A wire feeder rides on a robot's elbow. Its chassis is a floor with two end walls; you design the cover for roof and rear side. Datum: front lower corner on the door side; x along, y across to the rear side, z up. The box is 295 × 162 × 200 mm.

- Chassis: top tabs at z = 198, with M4 threads at x 13 and 282, y 49 and 133. Rear lip with its outer face at y = 160 and M4 threads at x 35 and 260, z 13. The end walls' top corners on the door side are cut at 45°, from (y 2.3, z 174.3) to (y 22, z 194).
- Door: flush with y = 0, top at z = 164, hung on a weld-on piano hinge. The hinge's axis is at y 1, z 165.7, and its fixed leaf reaches 8 mm up, behind your sheet.

An 80 W motor warms the inside. IP23. It lifts off upward for service. 300 a year.

One sheet can be roof, rear wall and hinge carrier, so this is 2 mm DC01, laser cut and bent, with no tooling to pay for at 300 a year.

The roof lies on the chassis tabs. On the rear side the sheet folds down 90° over the lip to the bottom of the box. On the door side two 45° bends follow the cut corners of the end walls and end in an upright lip with 8 mm of flat, to which the hinge's leaf is welded. The hood is powder coated after that weld.

For the 80 W motor the rear wall has 18 slots, 60 × 6 mm, in two bands about 100 mm apart in height, so warm air leaves above and draws cool air in below. At 6 mm high they keep out a 12.5 mm ball; the spray test must still show IP23.

Six 4.5 mm holes match the chassis threads. With those screws out, it lifts straight up.

CAD program (build123d, mm):

```python
"""Feeder hood. The brief's datum corner lies at x 125, y -57, z 116 here; the axes run the same way."""

import math
from typing import NamedTuple
from build123d import *

PITCH = {3: 0.5, 4: 0.7, 5: 0.8, 6: 1, 8: 1.25, 10: 1.5}
TAP_DRILL = {3: 2.5, 4: 3.3, 5: 4.2, 6: 5, 8: 6.8, 10: 8.5}
CLEARANCE = {3: 3.4, 4: 4.5, 5: 5.5, 6: 6.6, 8: 9, 10: 11}
DRILL_POINT = 0.3  # of the diameter
X, Y, Z = Vector(1, 0, 0), Vector(0, 1, 0), Vector(0, 0, 1)
ALONG = {"x": X, "y": Y, "z": Z}


def point(axis, at, u, v):
    return Vector({"x": (at, u, v), "y": (u, at, v), "z": (u, v, at)}[axis])


def across(axis, at):
    """The sketch plane square to an axis; it has the two other coordinates, in the order x, y, z."""
    return Plane(point(axis, at, 0, 0), x_dir=Y if axis == "x" else X, z_dir=-Y if axis == "y" else ALONG[axis])


def polar(radius, angle, centre=(0, 0)):
    return centre[0] + radius * math.cos(math.radians(angle)), centre[1] + radius * math.sin(math.radians(angle))


def corners(*points):
    """A shape from its corners (u, v, radius), anticlockwise. A shape is a list of circles with a belt drawn round them; a hollow corner has a negative radius."""
    shape = []
    for before, (u, v, *radius), after in zip((points[-1], *points), points, (*points[1:], points[0])):
        a, b = ((Vector(p[0], p[1]) - Vector(u, v)).normalized() for p in (before, after))
        r = radius[0] if radius else 0
        centre = Vector(u, v) + (a + b) * (r / abs(a.cross(b).Z) if r else 0)
        shape.append((centre.X, centre.Y, r if a.cross(b).Z < 0 else -r))
    return shape


def rect(u0, v0, u1, v1, r=0):
    return corners((u0, v0, r), (u1, v0, r), (u1, v1, r), (u0, v1, r))


def tangents(shape):
    """The straight runs of a shape: start, end and heading of each."""
    runs = []
    for (u0, v0, r0), (u1, v1, r1) in zip(shape, (*shape[1:], shape[0])):
        heading = math.degrees(math.atan2(v1 - v0, u1 - u0) - math.asin((r1 - r0) / math.hypot(u1 - u0, v1 - v0)))
        runs.append((polar(r0, heading - 90, (u0, v0)), polar(r1, heading - 90, (u1, v1)), heading))
    return runs


def sketch(shape):
    if len(shape) == 1:
        return Face(Wire.make_circle(shape[0][2], Plane((*shape[0][:2], 0))))
    edges, runs = [], tangents(shape)
    for (u, v, r), (_, arrive, before), (leave, end, after) in zip(shape, (runs[-1], *runs), runs):
        if abs(r) > 1e-6:
            turn = (after - before) % 360 - 360 * (r < 0)
            edges.append(Edge.make_three_point_arc(arrive, polar(r, before + turn / 2 - 90, (u, v)), leave))
        edges.append(Edge.make_line(leave, end))
    return Face(Wire(edges))


def chamfered(profile):
    """A turned profile of (diameter, z, chamfer) as plain (radius, z) points."""
    points, out = [Vector(d / 2, z) for d, z, *_ in profile], []
    for k, (_, _, *size) in enumerate(profile):
        ways = [(points[n % len(points)] - points[k]).normalized() * size[0] for n in (k - 1, k + 1)] if size else [Vector()]
        out += [((points[k] + way).X, (points[k] + way).Y) for way in ways]
    return out


def pad(shape, axis, start, end, mode=Mode.ADD):
    extrude(across(axis, start) * sketch(shape), end - start, dir=ALONG[axis], mode=mode)


def spun(shape, at=(0, 0, 0), along=Z, mode=Mode.ADD):
    """A shape of (radius, height) revolved about an axis."""
    axis = Plane(at, z_dir=along)
    revolve(Plane(at, x_dir=axis.x_dir, z_dir=-axis.y_dir) * sketch(shape), Axis(at, along), mode=mode)


def turned(profile, at=(0, 0, 0), along=Z, mode=Mode.ADD):
    spun([(r, z, 0) for r, z in chamfered(profile)], at, along, mode)


class Holes(NamedTuple):
    """Like holes. Their spots lie on the face that a head bears on; sink is a counterbore (across, high) over that face."""

    spots: list
    into: Vector
    d: float
    depth: float
    kind: str = "through"  # or blind, blind reamed, tap, tap through, ream, ream through
    sink: tuple = ()
    onward: float = 0  # a port is drilled on so far past its thread

    def then(self, gap, d, depth, kind="tap"):
        """The holes that these lead into."""
        return Holes([p + self.into * gap for p in self.spots], self.into, d, depth, kind)

    def placed(self, location):
        return self._replace(spots=[(location * Pos(p)).position for p in self.spots], into=(location * Pos(self.into)).position - location.position)

    def drilled(self):
        """The drill's diameter, and how deep it goes at that diameter."""
        if self.kind.startswith("tap"):
            return TAP_DRILL[self.d], self.depth + (self.onward or 3 * PITCH[self.d] * (self.kind == "tap"))
        return (round(self.d - (0.2 if self.d < 13 else 0.5), 1), self.depth + (self.kind == "ream")) if self.kind.startswith("ream") else (self.d, self.depth)

    def threads(self):
        return [{"male": False, "d": self.d, "pitch": PITCH[self.d], "from": list(p), "to": list(p + self.into * self.depth)} for p in self.spots]

    def solids(self):
        drill, deep = self.drilled()
        top = [(0, -self.sink[1]), (self.sink[0], -self.sink[1]), (self.sink[0], 0), (self.d, 0)] if self.sink else [(0, -0.5), (self.d, -0.5)]
        step = [(self.d, self.depth), (drill, self.depth)] if self.kind in ("tap", "ream") else []
        end = [(self.d, self.depth + 0.5), (0, self.depth + 0.5)] if "through" in self.kind else [(drill, deep), (0, deep + DRILL_POINT * drill)]
        with BuildPart() as hole:
            turned(top + step + end)
        return [Plane(p, z_dir=self.into) * hole.part for p in self.spots]


def holes(axis, at, way, spots, d, depth, kind="through", sink=()):
    return Holes([point(axis, at, *p) for p in spots], ALONG[axis] * way, d, depth, kind, sink)


def cut(*features):
    for feature in features:
        add(feature.solids(), mode=Mode.SUBTRACT)


def panel(plane, shape, thickness):
    """A flat of sheet; the plane is its underside."""
    extrude(plane * sketch(shape), thickness, dir=plane.z_dir)
    return plane


def fold(parent, a, b, length, thickness, angle=90, ears=0, shape=None):
    """A flange on the edge a-b of a panel that lies to its left, bent with an inside radius of one thickness. Gives its plane: u runs from b to a, v outward."""
    start, end = parent.from_local_coords((*b, 0)), parent.from_local_coords((*a, 0))
    width, edge = (end - start).length, Plane(start, x_dir=end - start, z_dir=parent.z_dir)
    hinge = Axis(start + parent.z_dir * (2 * thickness if angle > 0 else -thickness), edge.x_dir * math.copysign(1, angle))
    revolve(Plane(start, x_dir=edge.x_dir, z_dir=-edge.y_dir) * sketch(rect(0, 0, width, thickness)), hinge, abs(angle))
    x, z = (v.rotate(Axis((0, 0, 0), hinge.direction), abs(angle)) for v in (edge.x_dir, edge.z_dir))
    bent = Plane(hinge.position - z * (2 * thickness if angle > 0 else -thickness), x_dir=x, z_dir=z)
    return panel(bent, shape or rect(-ears, 0, width + ears, length), thickness)


SHEET = 2
FEEDER_FRONT, FEEDER_REAR, FEEDER_NEAR, FEEDER_FAR, FEEDER_LOW, FEEDER_TOP, FEEDER_BEVEL = 125, 420, -57, 105, 116, 316, 23
HOOD_TOP_BOLTS = holes("z", FEEDER_TOP, -1, [(x, y) for x in (FEEDER_FRONT + 13, FEEDER_REAR - 13) for y in (-8, 76)], CLEARANCE[4], SHEET)
HOOD_SIDE_BOLTS = holes("y", FEEDER_FAR, -1, [(x, FEEDER_LOW + 13) for x in (160, 385)], CLEARANCE[4], SHEET)
VENTS = [(x, z + step) for x in (195, 272, 349) for z in (150, 250) for step in (0, 14, 28)]

length, far, trim = FEEDER_REAR - FEEDER_FRONT, FEEDER_FAR - 2 * SHEET, 2 * SHEET * math.tan(math.radians(22.5))
near, slope = FEEDER_NEAR + FEEDER_BEVEL + trim, FEEDER_BEVEL * math.sqrt(2) - 2 * trim
with BuildPart() as hood:
    top = panel(Plane.XY.offset(FEEDER_TOP - SHEET), rect(FEEDER_FRONT, near, FEEDER_REAR, far), SHEET)
    fold(top, (FEEDER_REAR, far), (FEEDER_FRONT, far), FEEDER_TOP - FEEDER_LOW - 2 * SHEET, SHEET, -90)
    bevel = fold(top, (FEEDER_FRONT, near), (FEEDER_REAR, near), slope, SHEET, -45)
    fold(bevel, (length, slope), (0, slope), 8, SHEET, -45)
    for u, v in VENTS:
        pad([(u - 27, v, 3), (u + 27, v, 3)], "y", FEEDER_FAR - SHEET, FEEDER_FAR, Mode.SUBTRACT)
    cut(HOOD_TOP_BOLTS, HOOD_SIDE_BOLTS)

result = hood.part
```
